Design the first of three phase windings for a two-pole stator. Count from the core's middle, on the axis.

The core is 60 long and has 24 slots, lined and wedged, which reach out to radius 41.2. The liners and wedges stand 3 mm out of the core at each end. This phase gets eight: four round 0° and four round 180°, 15° apart. It takes 231 V at 50 Hz and 0.94 A, for a flux of 2.6 mWb per pole; the winding factor is 0.96. A slot has room for about 21 mm² of bare copper.

The other two phases are drawn in afterwards. Their wires come out of the remaining slots and must get past this winding's ends; the next phase's film lies at 43. The frame's bore is 109 at its narrowest, and the rotor's end rings reach radius 28.2. Keep 3 mm from all metal outside the slots. 50,000 sets a year.

The voltage sets the turns: 231 / (4.44 × 50 × 0.96 × 0.0026) is 417. I take 420, as four coils of 105, so that each of the eight slots holds one coil side. Enamelled wire of 0.5 mm puts 20.6 mm² of copper in a slot and runs at 4.8 A/mm². The coils are wound on formers, drawn in, shaped and impregnated.

The end turns decide whether the later phases fit. I push them out over the yoke into a ring from radius 41.5 to 51, just outside the slots, so the other phases' wires pass inside it. Only over its own two groups of slots does the bundle reach in to radius 31.2. The ring is 10 mm high and starts 3 mm from the core. With two coils going round each side, 41 mm² of copper lies in a 92 mm² section, loose enough to shape. The frame stays 3.5 mm away. Between core and ring the wires lie at radius 30.7, only 2.5 mm from the rotor's end rings; that is 0.5 mm short of the 3 mm, and there the liners and wedges round them must insulate. To restore the 3 mm, the end rings must come down from radius 28.2 to 27.7.

CAD program (CadQuery, mm):

```python
"""Phase winding U. Two belts of four slots, joined by end turns. The phases nest: U lies next to the core at both ends, V over it, and W over both."""

from math import cos, radians, sin, tan
import cadquery as cq

CORE_L = 60
SLOTS = 24
SLOT_TOP = 30.2
SLOT_CENTRE = 38
SLOT_R = 3.2
FILM_T = 0.25
WEDGE_T = 0.5
WEDGE_R = 0.3
WEDGE_LAP = 3
CUFF = 3
TURNS_BORE, TURNS_IN, TURNS_OUT, TIER = 31.2, 41.5, 51, 10  # end turns keep 3 from all iron and aluminium
SLOT_FLARE, BELT_ANGLE, LINER_TOP, TIER_PITCH = 180 / SLOTS, 60, SLOT_TOP + 0.1, TIER + FILM_T
WEDGE_END = LINER_TOP + WEDGE_LAP
END_TURNS = [(TURNS_IN, TURNS_OUT, TIER), (TURNS_IN, TURNS_OUT, TIER), (WEDGE_END + 0.2, 48.5, 6.5)]  # radii and height for U, V and W
TIERS = [CORE_L / 2 + CUFF + k * TIER_PITCH for k in range(3)]  # where they begin, from the core's middle


def slot(reach, inset=0, top=SLOT_TOP, corner=0):
    """The stator slot on +X, reaching both ways from the core's middle, less an inset at its sides and bottom; its two top corners may be rounded."""
    r, flare = SLOT_R - inset, radians(SLOT_FLARE)
    x, y = SLOT_CENTRE - r * sin(flare), r * cos(flare)
    half = y - (x - top) * tan(flare)
    body = (
        cq.Workplane("XY")
        .moveTo(x, y)
        .lineTo(top, half)
        .lineTo(top, -half)
        .lineTo(x, -y)
        .threePointArc((SLOT_CENTRE + r, 0), (x, y))
        .close()
        .extrude(reach, both=True)
    )
    if corner:
        body = body.edges("|Z").edges("<X").fillet(corner)
    return body


def under_wedge(reach):
    """The room for wire between the legs of a wedge."""
    return slot(reach, FILM_T + WEDGE_T, SLOT_TOP + WEDGE_T, WEDGE_R)


def rounded_ring(r_in, r_out, middle, height, radius, arc=360):
    """A ring about Z, or an arc of one from +X, with a rounded rectangular section."""
    section = (
        cq.Sketch()
        .push([((r_in + r_out) / 2, middle)])
        .rect(r_out - r_in, height)
        .reset()
        .vertices()
        .fillet(radius)
    )
    return cq.Workplane("XZ").placeSketch(section).revolve(arc, (0, 0, 0), (0, 1, 0))


k = 0

(inner, outer, high), low, spread = END_TURNS[k], TIERS[k], BELT_ANGLE - 4
middle = low + high / 2

wire = under_wedge(middle).union(slot(middle, FILM_T, WEDGE_END))
phase = cq.Workplane("XY")
for belt in (0, 180):
    for n in range(4):
        phase = phase.union(wire.rotate((0, 0, 0), (0, 0, 1), belt + (2 * n - 3) * SLOT_FLARE))

turns = rounded_ring(inner, outer, middle, high, 2)
for belt in (0, 180) if inner > SLOT_CENTRE else ():  # U and V are pushed out over the yoke, to let the later phases by
    push = rounded_ring(WEDGE_END + 0.2, outer - 3 + 0.2, middle, high - 0.4, 1.5, spread)
    turns = turns.union(push.rotate((0, 0, 0), (0, 0, 1), belt - spread / 2))

bore = cq.Workplane("XY", origin=(0, 0, TIERS[0])).circle(TURNS_BORE).extrude(low + high - TIERS[0])

for angle in (0, 180):
    phase = phase.cut(bore.rotate((0, 0, 0), (1, 0, 0), angle))
    phase = phase.union(turns.rotate((0, 0, 0), (1, 0, 0), angle))

result = phase
```
